A cylinder balances a robot's lower arm by pulling on a pin inside the arm's hub. Design that pin.

Measured from the hub's middle plane: the rod's eye is 60 mm wide, centred, with a plain bearing of 50.11 mm bore. On each side a cast iron boss, bored 50.00 mm, runs from 31 to 80 mm. At 80 mm the flat face of a reducer closes about half of each bore's end. The reducers go in after the pin.

The eye pulls with up to 335 kN. The arm swings through 147° while the rod hardly turns, and all of that movement must happen in the eye, never in the iron. There is no room for heads or screws, and the pin's ends can't be reached once the robot is built. 150 a year.

The movement must stay in the eye, so the pin has to be fast in the iron. I make it 50.06 mm throughout: 0.06 tight in the bosses and 0.05 loose in the eye. Frozen in liquid nitrogen it shrinks by about 0.1 mm and slips in.

It is 159 mm long, half a millimetre short of the reducers' faces at each end. They keep it in place, so it needs no head, groove or thread. Both ends have a 0.8 mm lead-in.

Each boss takes 167.5 kN. If that acts at the boss's mid-length, 55.5 mm out, and the eye's half load at 15 mm, the bending is 167.5 × 40.5 = 6.8 kN m, or 553 MPa. That calls for tempered 42CrMo4, which yields at about 650. The pin is turned, induction-hardened under the eye against wear, and ground.

The model, in FreeCAD:

```python
"""Lever pin."""

import FreeCAD as App
import Part
from FreeCAD import Vector

LEAD = 0.8
DRIVE_FIT = 0.06
MAIN_SEAT = 260
MAIN_LONG = 180
PIN_D = 50
HUB_WEB = MAIN_SEAT - MAIN_LONG

start, end = 0.5 - HUB_WEB, HUB_WEB - 0.5
pin = Part.makeCylinder((PIN_D + DRIVE_FIT) / 2, end - start, Vector(0, 0, start))
rims = [e for e in pin.Edges if isinstance(e.Curve, Part.Circle)]

result = pin.makeChamfer(LEAD, rims)
Part.show(result)
```
